Below the forearm of a spray robot, motor cables fan out in an open space at the elbow. Design its cover.

Datum: elbow axis; x forward, y left, z up, in mm. On the left a side wall, y = 74 to 150, offers a milled face at x = 273 with M6 threads at (y, z) = (95, 66), (132, 66) and (112, −15). The wall's underside lies at z = −129 from x = 105 to 187, then slopes up to the front at about x = 273, z = −38. The forearm's flange hangs down to z = 114 just ahead of the face.

The cable bundle, in a flexible sleeve 48 mm across, enters from the front through a split rubber grommet for a 70 mm hole, centred at y = −68, z = 20. It is laid before the cover goes on and cannot be unplugged. The space to close reaches right to y = −120.

Expect overspray and knocks, no working load. One per robot, 1,000 a year.

The cover hangs on three screws at its left end and reaches about 215 mm past them, so it needs stiffness more than strength. I use 2 mm S235, laser-cut, folded twice and painted.

From the front face the sheet slopes back under the wall and ends in a flat bottom at z = −134. The two folds run along the overhang and give the thin sheet depth. They also follow the wall's own outline. The width is 266 mm, from y = −120 to 146, and the top edge at z = 92 stays 22 mm below the forearm's flange.

The 70 mm hole for the grommet is open to the right edge through a slot 50 mm wide, from z = −5 to 45. It is there so that the cover slips sideways over the laid cables, and the split grommet then closes round them. The cables' sleeve is 48 mm across, so the slot clears it by 1 mm on each side; a 44 mm slot would be 4 mm too narrow. The hole's edge still holds the grommet round three quarters of its rim. Three 6.6 mm holes match the wall's threads.

The model, in build123d:

```python
"""Elbow cover."""

import math
from functools import cache
from build123d import *

X, Y, Z = Vector(1, 0, 0), Vector(0, 1, 0), Vector(0, 0, 1)
CLEARANCE = {3: 3.4, 4: 4.5, 5: 5.5, 6: 6.6, 8: 9, 10: 11, 12: 13.5, 16: 17.5, 20: 22}
CAP_HEAD = {3: (5.5, 2.5), 4: (7, 3), 5: (8.5, 4), 6: (10, 5), 8: (13, 6), 10: (16, 8), 12: (18, 10), 16: (24, 14), 20: (30, 17)}
ELBOW_COVER_X, ELBOW_COVER_T, ELBOW_COVER_Y = 273, 2, (-120, 146)
ELBOW_COVER_SCREWS = [(95, 66), (132, 66), (112, -15)]
FEATURES = []
UP = (Align.CENTER, Align.CENTER, Align.MIN)
HERE = Location()


def on(origin, up, x=None):
    """A work plane at origin, looking along up."""
    return Plane(origin=origin, z_dir=up, x_dir=x or (Y if abs(up.X) > 0.9 else X)).location


def way(place, direction=Z):
    return (place * Pos(direction)).position - place.position


def right(y=0, x=0, z=0):
    """The plane at y that looks to the robot's right; its points are (x, z)."""
    return on((x, y, z), -Y)


def note(kind, **sizes):
    FEATURES.append(dict(kind=kind, **sizes))


def outline(points):
    """A flat face through (x, y) or (x, y, corner radius)."""
    ends, edges = [], []
    for k, point in enumerate(points):
        here, radius = Vector(*point[:2]), point[2] if len(point) > 2 else 0
        back, ahead = ((Vector(*points[(k + s) % len(points)][:2]) - here).normalized() for s in (-1, 1))
        half = math.radians(back.get_angle(ahead)) / 2
        run = radius / math.tan(half)
        middle = here + (back + ahead).normalized() * (radius / math.sin(half) - radius) if radius else None
        ends.append((here + back * run, middle, here + ahead * run))
    for (start, middle, end), following in zip(ends, ends[1:] + ends[:1]):
        if middle is not None:
            edges.append(Edge.make_three_point_arc(start, middle, end))
        if (following[0] - end).length > 1e-6:
            edges.append(Edge.make_line(end, following[0]))
    sketch = Face(Wire(edges))
    return sketch if sketch.normal_at().Z > 0 else -sketch


def oblong(x0, x1, y0, y1, radius=0):
    return [(x0, y0, radius), (x1, y0, radius), (x1, y1, radius), (x0, y1, radius)]


def slab(points, z0, z1, place=HERE, mode=Mode.ADD):
    extrude(place * Pos(0, 0, z0) * outline(points), z1 - z0, dir=way(place), mode=mode)


def rod(d, z0, z1, place=HERE, points=((0, 0),), mode=Mode.ADD):
    with Locations(*[place * Pos(*p, z0) for p in points]):
        Cylinder(d / 2, z1 - z0, align=UP, mode=mode)


def drilled(place, points, d, depth, name="holes", flat=False, reamed=False):
    note("drill", place=place, points=points, d=d, depth=depth, flat=flat, reamed=reamed, name=name)
    rod(d, -depth, 0, place, points, Mode.SUBTRACT)


def cleared(place, points, screw, depth, sunk=0):
    """Clearance holes for a screw, counterbored by sunk."""
    if sunk:
        drilled(place, points, CAP_HEAD[screw][0] + (1 if screw < 8 else 2), sunk, f"M{screw} counterbores", flat=True)
    drilled(place, points, CLEARANCE[screw], depth, f"M{screw} clearance holes")


def folded(points, thick, y0, y1, radius=None):
    """A strip from y0 to y1 whose underside runs through (x, z)."""
    radius = radius or thick
    note("fold", points=points, thick=thick, radius=radius)
    line = [Vector(*p) for p in points]
    normals = [Z.cross(b - a).normalized() for a, b in zip(line, line[1:])]
    under, over = [], []
    for k, point in enumerate(line):
        before, after = normals[max(k - 1, 0)], normals[min(k, len(normals) - 1)]
        turn = before.cross(after).Z
        radii = (0, 0) if abs(turn) < 1e-9 else (radius + thick, radius) if turn > 0 else (radius, radius + thick)
        top = point + (before + after) * (thick / (1 + before.dot(after)))
        under.append((point.X, point.Y, radii[0]))
        over.append((top.X, top.Y, radii[1]))
    slab(under + over[::-1], -y1, -y0, right())


ELBOW_COVER = [(125, -134), (190, -134), (ELBOW_COVER_X + ELBOW_COVER_T, -45), (ELBOW_COVER_X + ELBOW_COVER_T, 92)]
ELBOW_INLET, ELBOW_INLET_D = (-68, 20), 70


@cache
def make_elbow_cover():
    with BuildPart() as cover:
        folded(ELBOW_COVER, ELBOW_COVER_T, *ELBOW_COVER_Y)
        front = on((ELBOW_COVER_X + ELBOW_COVER_T, 0, 0), X)
        cleared(front, ELBOW_COVER_SCREWS, 6, ELBOW_COVER_T)
        rod(ELBOW_INLET_D, -ELBOW_COVER_T, 0, front, [ELBOW_INLET], Mode.SUBTRACT)
        # the inlet is open to the edge, so that the cover slips over the laid harness, whose sleeve is 48 across
        slab(oblong(ELBOW_COVER_Y[0] - 1, ELBOW_INLET[0], ELBOW_INLET[1] - 25, ELBOW_INLET[1] + 25), -ELBOW_COVER_T, 0, front, Mode.SUBTRACT)
    return cover.part


result = make_elbow_cover()
```
